This plate closes the top of a mobile robot's chassis frame. It holds the upper guides of a lifting deck and the foot of a sensor mast, and service parts must come out past it.

Origin on the floor under the chassis centre, x left, y rearward; the plate lies on the tubes at z 272:
- Frame tubes below, 25 wide: side rails at x ±197, y −245 to 195; a front rail between their front ends; mast arms at x ±58, reaching forward to y −295. M5 threads at (±197, −225), (±197, 175), (±58, −285) and (±58, −262).
- Cover lugs: M5 at (±197, ±90), screwed through the plate into threads in the side rails.
- Four guide bushes at (±160, ±125): body 32, flange 42 square, four M5 on a 43 circle; 240 N sideways each.
- Mast foot: a channel 100 wide, y −292 to −266, bringing 48 N m.
- Lifted out upward: battery 230 wide, y 95 to 275; lift motor 52 square at (−67, 55); main fuse at (80, 35); branch fuses at (−124, −90); circuit board 130 × 84 at (−72, −154).
- Skins at x ±230 and y −315. Behind y 150 the deck's apron sinks past the plate's sides, its inside at x ±217.

Dry, indoors; 100 a year.

Most of this plate is holes: it is a frame round the things that must lift out. I cut it from 4 mm S235 by laser, which gives every opening and bush hole in one setting and needs no tool.

The outline is 424 × 440 mm, with a tongue 144 mm wide running forward to y −300. The mast's side walls stand above the arms, so its 48 N m goes into the tubes and not into bending the tongue.

The rear is left open, 272 mm wide, because the 230 mm battery reaches past the plate's rear edge and could not rise through a closed one. A 35 mm strip from y −20 to 15 ties the two sides together between the openings. The circuit board reaches 1 mm under the edge of the front opening and the branch fuses 13 mm; both are moved inward as they rise.

Bush holes are 32.8 mm for a 32 mm body. The M5 threads are cut in the plate's full 4 mm, and the bush load lies in its plane, where it is stiff. Holes to the frame are 5.5 mm. The mast is welded on before powder coating.

The model, in build123d:

```python
"""Top plate. A frame, open behind: with the deck off, battery, fuses, boards and lift motor are reached and lifted out through it."""

import math
from build123d import *

BASE_L = 650
LUG_Y = 90
POST_FRONT = -292
MAST_ARM_X = 58
MAST_ARM_SCREW_Y = (-285, -262)
PILLAR_X = 197
RAIL_FRONT = -245
RAIL_REAR = 195
PLATE_Z, PLATE_T, PLATE_W, CROSS_STRIP = 272, 4, 424, (-20, 15)
GUIDE_X = 160
GUIDE_Y = 125
GUIDE_BUSH_D = 32
GUIDE_FLANGE = 42
GUIDE_PCD = 43
GUIDE_HOLE = GUIDE_BUSH_D + 0.8
CLEAR = {3: 3.4, 4: 4.5, 5: 5.5, 6: 6.6, 8: 9}
SIDES = (1, -1)


def sin(degrees):
    return math.sin(math.radians(degrees))


def cos(degrees):
    return math.cos(math.radians(degrees))


def four(x, y, centre=(0, 0)):
    return [(centre[0] + a * x, centre[1] + b * y) for a in SIDES for b in SIDES]


def circle_of(pcd, start=45, centre=(0, 0)):
    return [(centre[0] + pcd / 2 * cos(start + 90 * k), centre[1] + pcd / 2 * sin(start + 90 * k)) for k in range(4)]


def pierce(d, points):
    """Round holes in a sketch."""
    with Locations(*points):
        Circle(d / 2, mode=Mode.SUBTRACT)


def span(x0, x1, y0, y1, r=0, mode=Mode.ADD):
    """A rectangle between its edges."""
    with Locations(((x0 + x1) / 2, (y0 + y1) / 2)):
        if r:
            RectangleRounded(abs(x1 - x0), abs(y1 - y0), r, mode=mode)
        else:
            Rectangle(abs(x1 - x0), abs(y1 - y0), mode=mode)


GUIDES = four(GUIDE_X, GUIDE_Y)
GUIDE_SCREWS = [p for guide in GUIDES for p in circle_of(GUIDE_PCD, centre=guide)]
PLATE_SCREWS = [(s * PILLAR_X, y) for s in SIDES for y in (RAIL_FRONT + 20, RAIL_REAR - 20)]
LUG_SCREWS = four(PILLAR_X, LUG_Y)
MAST_ARM_SCREWS = [(s * MAST_ARM_X, y) for s in SIDES for y in MAST_ARM_SCREW_Y]

narrow, wide = GUIDE_X - GUIDE_FLANGE / 2 - 3, PILLAR_X - 19
with BuildPart() as plate:
    with BuildSketch(Plane.XY.offset(PLATE_Z)):
        span(-PLATE_W / 2, PLATE_W / 2, RAIL_FRONT, RAIL_REAR, 15)
        span(-MAST_ARM_X - 14, MAST_ARM_X + 14, POST_FRONT - 8, RAIL_FRONT + 20, 8)  # tongue for the mast
        for half, front, rear in ((narrow, RAIL_FRONT + 30, CROSS_STRIP[0]), (wide, 30 - GUIDE_Y, CROSS_STRIP[0]), (wide, CROSS_STRIP[1], GUIDE_Y - 30), (narrow, CROSS_STRIP[1], BASE_L)):
            span(-half, half, front, rear, 12, Mode.SUBTRACT)
        pierce(GUIDE_HOLE, GUIDES)
        pierce(5, GUIDE_SCREWS)
        pierce(CLEAR[5], PLATE_SCREWS + LUG_SCREWS + MAST_ARM_SCREWS)
    extrude(amount=PLATE_T)

result = plate.part
```
